- What it does: guides four finger cords in a prosthetic forearm, where they turn from their muscles toward the wrist's centre.
- Axes: x from the forearm's centre line toward the side wall, y backward, z up from the elbow axis.
- Cords arrive vertically at x = 2.1 and 19.9, y = −12 and +12. Below the part each turns by up to about 30°.
- Each cord hangs from a muscle's eye that reaches down to z = −175 at mid-travel. The eye screws in or out by 2 mm to set the cord, so it can reach −177. Its knot needs 8 mm below the eye.
- A ceramic eyelet guides each cord: 4 mm body, 2 mm long, with a 6.5 mm flange underneath.
- Side wall: face at x = 38.8, with a groove 1.5 mm deep for a 6 mm plate at z = −185 to −179. One M3 screw at y = −3.
- Back plate: face at y = 24. M3 screws at x = −5 and 28, entering 6 mm.
- Load: 277 N in each cord at most. Ten a year.

A cord at 277 N that turns 30° pushes sideways with 2 × 277 × sin 15° = 143 N. Four of them need a plate held on two edges, so this one sits in the wall's groove and is screwed to both wall and back.

It is ABS sheet, faced to 8 mm and milled to about 51 × 42 mm. At the side wall its lowest 2 mm are cut back to 0.3 mm short of the wall's face, which leaves a 6 mm tongue to suit the groove. The M3 threads are tapped into its edges, one from the wall's side and two from the rear.

The knots decide the holes and the plate's thickness. With the lowest eye screwed right out, the plate's top is only 2 mm below it, and a knot needs 8. Each cord therefore gets a well 6.5 mm across and 6 mm deep, into which the knot can sink. That gives it 2 + 6 = 8 mm. The 2 mm left below it is bored to 4 mm and holds the eyelet's body. The eyelet's flange bears on the underside, where the cord turns, so hard ceramic takes the rubbing and not ABS.

A plate only as thick as the groove would have room for wells 4 mm deep above the eyelets' bodies. A knot at x = 2.1 would then have only 2 + 4 = 6 mm with its eye screwed right out, 2 too few. The extra 2 mm lie below the tongue, at z = −187 to −185, so the groove and all three screws keep their places. There the plate stands beside the outer rib, whose edge is at x = −11, so its free edge stops 0.3 mm short of that, at x = −10.7.

The model, in CadQuery:

```python
"""Inner rib."""

import math
import cadquery as cq

PITCH = {2: 0.4, 3: 0.5, 4: 0.7, 5: 0.8, 6: 1.0, 8: 1.25}


def cos(degrees):
    return math.cos(math.radians(degrees))


WALL = 6
DADO = 1.5
BACK_Y = 24
UPPER_HALF, ELBOW_GAP = 46, 1.2  # between the walls at the elbow: a bush's flange, and 0.3 of end play on each side
FORE_HALF = UPPER_HALF - WALL - ELBOW_GAP
FORE_FRONT = -18
INNER_RIB_Z = -185  # underside of its tongue
RIB_SPLIT = -11
RIB_FOOT = 2  # the inner rib reaches this far below its tongue, so that a knot has 8 or more under an eye that is screwed right out
RIB_GAP = 0.3  # between the foot and the outer rib, and between the foot and the side wall
RIB_SCREW_Y, RIB_BACK_SCREWS = -3, (-5, 28)
CORD_HOLE = 4
KNOT_WELL = (6.5, 4)  # each cord's knot sinks into the rib: diameter, depth in a rib without a foot
HEADER_X = 11
HEADER_LEAN = -7.5
HEADER_ROW = 12
HEADER_STATIONS = [(-9, -1), (-9, 1), (9, 1), (9, -1)]  # x, row
RIB_CORDS = [(HEADER_X + x * cos(HEADER_LEAN), row * HEADER_ROW) for x, row in HEADER_STATIONS]


def tapped(at, along, m, thread):
    """The cutter for a horizontal tapped hole, from its mouth."""
    r = round(m - PITCH[m] + 0.01, 1) / 2
    depth = thread + 3 * PITCH[m]
    point = r / math.tan(math.radians(59))
    up = cq.Vector(0, 0, 1)
    plane = cq.Plane(origin=at, xDir=cq.Vector(*along).cross(up), normal=up)
    return (
        cq.Workplane(plane)
        .polyline([(0, -1), (0, depth + point), (r, depth), (r, thread), (m / 2, thread), (m / 2, -1)])
        .close()
        .revolve(360, (0, 0, 0), (0, 1, 0))
    )


left, edge = RIB_SPLIT + RIB_GAP, FORE_HALF + DADO
bottom, top = INNER_RIB_Z - RIB_FOOT, INNER_RIB_Z + WALL
screw_z = INNER_RIB_Z + WALL / 2

plate = (
    cq.Workplane("XY")
    .box(edge - left, BACK_Y - FORE_FRONT, top - bottom, centered=False)
    .translate((left, FORE_FRONT, bottom))
    .edges("|Z")
    .edges("<X and <Y")
    .fillet(1.5)
)

# A foot makes the plate thicker below, but for the tongue in the side wall's groove.
inside = FORE_HALF - RIB_GAP
plate = plate.cut(
    cq.Workplane("XY")
    .box(edge + 1 - inside, BACK_Y - FORE_FRONT + 2, RIB_FOOT + 1, centered=False)
    .translate((inside, FORE_FRONT - 1, bottom - 1))
)

# The cords' holes, with a well for each knot
plate = (
    plate.copyWorkplane(cq.Workplane("XY", origin=(0, 0, top)))
    .pushPoints(RIB_CORDS)
    .cboreHole(CORD_HOLE, KNOT_WELL[0], KNOT_WELL[1] + RIB_FOOT)
)

# The threads in the plate's edges for the screws that come through the side wall and the back
plate = plate.cut(tapped((edge, RIB_SCREW_Y, screw_z), (-1, 0, 0), 3, 9))
for x in RIB_BACK_SCREWS:
    plate = plate.cut(tapped((x, BACK_Y, screw_z), (0, -1, 0), 3, 7.5))

result = plate
```
